Behind the ribs of a model aircraft's elevator, something must hold the rear of its film covering straight over a length of 350 mm. Six ribs, 69.6 mm apart, end 87 mm aft of the hinge line, and each has a central slot 2.2 mm high that opens from 79.9 mm aft. The upper and lower films close in at 5.4° each and are 2.2 mm apart at 105 mm aft, where the surface ends. The film is shrunk tight and pulls forward between the ribs, and the whole surface meets about 13 N of air load. It works outdoors, far behind the balance point, so every gram counts. Annual need: four.

The film's pull tries to bow the edge forward between ribs, so the piece needs depth along the chord, not thickness. A spruce strip 25 mm wide and 2 mm thick does that. Its stiffness against that bow grows with the cube of its width: a 10 mm strip would have about one sixteenth.

The front 7 mm lies in the rib slots with 0.1 mm for glue above and below. This locates the strip in height at all six ribs without a jig.

The section stays rectangular. The films touch it along its rear corners and stand clear of it further forward, so no taper has to be planed. It is sawn to 350 mm, the full length of the surface, with the grain lengthwise, and then painted. It weighs about 8 g at 0.45 g/cm³.

The part in CadQuery (millimetres):

```python
"""Elevator edge."""

import cadquery as cq

TAIL_HALF_SPAN = 380
ELEVATOR_ROOT = 30
EDGE_STICK = (25, 2)
ELEVATOR_CHORD = 105
ELEVATOR_SPAN = TAIL_HALF_SPAN - ELEVATOR_ROOT

result = cq.Workplane("XY").box(
    EDGE_STICK[0], ELEVATOR_SPAN, EDGE_STICK[1], centered=(False, True, True)
).translate((-ELEVATOR_CHORD, 0, 0))
```
